A transport robot's control electronics, about 2 kg in all, sit together on one carrier that is wired on the bench and then fitted as a unit. They are a fanless computer (108 x 150 mm, four M4 threads on 92 x 134), two converters (56 x 66, M4 on 40 x 50), a circuit board (90 x 150, six M3 holes on 80 x 140 with a pair at half length) and 130 mm of 35 mm top hat rail with two M4 screws 106 apart. Four M5 pillars stand at x ±184, y 78 and 172 from the robot's centre, between wheel hoods 388 mm apart, with room from y -50 to 210, though the carrier is lowered from above, past a frame member whose front face is at y -22.5; knocks reach 3 g, and 200 carriers are needed a year.

Everything screws to a flat face, so a flat laser-cut plate is enough. I take 3 mm of 5052 aluminium: it spreads the heat of the fanless computer and the converters, and needs no coating indoors.

It measures 382 x 200 mm, from y -15 to 185, which leaves 3 mm to each wheel hood and, on the way down, 7.5 mm to the frame member. The computer takes the left, the board the middle, and the converters stand in front of the rail on the right.

Under 3 g the 2 kg and the plate's own 0.6 kg weigh 77 N. Spread over the 368 mm between pillars, that gives 3.5 N m and about 11.5 MPa; at rest the sag is some 0.5 mm.

Computer and converters are screwed from below through 4.5 mm holes. The board gets pressed-in standoffs in 4.2 mm holes and the rail pressed-in nuts in 5.4 mm holes, so both can be changed from above with the plate in place. Four 5.5 mm holes meet the pillars.

The model, in build123d:

```python
"""Electronics plate, drawn in its place: x and y run from the robot's centre, z from the floor."""

from build123d import *

T_TOP = 3.04
T_BASE = 4.76
CLEAR = {3: 3.4, 4: 4.5, 5: 5.5, 6: 6.6, 8: 9, 10: 11}  # clearance holes, ISO 273 medium
CLINCH = {3: (4.2, 6.3, 1.5), 4: (5.4, 7.9, 2)}  # self-clinching nuts: hole, body diameter, body height


def both(*spots):
    """Each spot and its mirror image across the centre line."""
    return [(side * x, *rest) for x, *rest in spots for side in (-1, 1)]


def corners(width, length, x=0, y=0):
    return [(x + u * width / 2, y + v * length / 2) for v in (-1, 1) for u in (-1, 1)]


BASE_Z = 28
BASE_TOP = BASE_Z + T_BASE
PILLARS, PILLAR_L = both((184, 78), (184, 172)), 110
SHELF_Z, SHELF_HALF, SHELF_Y = BASE_TOP + PILLAR_L, 191, (-15, 185)
SHELF_TOP = SHELF_Z + T_TOP
COMPUTER, COMPUTER_AT = (108, 150, 45), (-119, 82)
BOARD_AT = (-9, 82)
BOARD_HOLES = both((40, -70), (40, 0), (40, 70))
CONVERTER, CONVERTERS_AT = (56, 66, 26), [(79, 150), (141, 150)]
DIN_X = 46
DIN_Y = 48
DIN_L = 130
DIN_SCREWS = [(DIN_X + 12, DIN_Y), (DIN_X + DIN_L - 12, DIN_Y)]
UNIT_INSET = 8  # from a box's side to the M4 holes in its underside
DOWN = (Align.CENTER, Align.CENTER, Align.MAX)
CUT = Mode.SUBTRACT


def level(z):
    return Plane.XY.offset(z)


def bores(plane, spots, d, depth):
    """Holes that go into the plane, against its normal."""
    with Locations(*[plane.location * Pos(*spot) for spot in spots]):
        Cylinder(d / 2, depth, align=DOWN, mode=CUT)


def rounded(width, ys, radius, mode=Mode.ADD):
    """A rounded rectangle on the centre line, between two values of y."""
    with Locations((0, sum(ys) / 2)):
        RectangleRounded(width, ys[1] - ys[0], radius, mode=mode)


def unit_screws(size, at=(0, 0), inset=UNIT_INSET):
    """The four M4 holes of a boxed unit that stands at this place."""
    return corners(size[0] - 2 * inset, size[1] - 2 * inset, *at)


SHELF_UNIT_SCREWS = unit_screws(COMPUTER, COMPUTER_AT) + [spot for at in CONVERTERS_AT for spot in unit_screws(CONVERTER, at)]
BOARD_SPOTS = [(BOARD_AT[0] + x, BOARD_AT[1] + y) for x, y in BOARD_HOLES]

top = level(SHELF_TOP)
with BuildPart() as plate:
    with BuildSketch(level(SHELF_Z)):
        rounded(2 * SHELF_HALF, SHELF_Y, 6)
    extrude(amount=T_TOP)
    bores(top, PILLARS, CLEAR[5], T_TOP)
    bores(top, SHELF_UNIT_SCREWS, CLEAR[4], T_TOP)
    bores(top, BOARD_SPOTS, CLINCH[3][0], T_TOP)
    bores(top, DIN_SCREWS, CLINCH[4][0], T_TOP)

result = plate.part
```
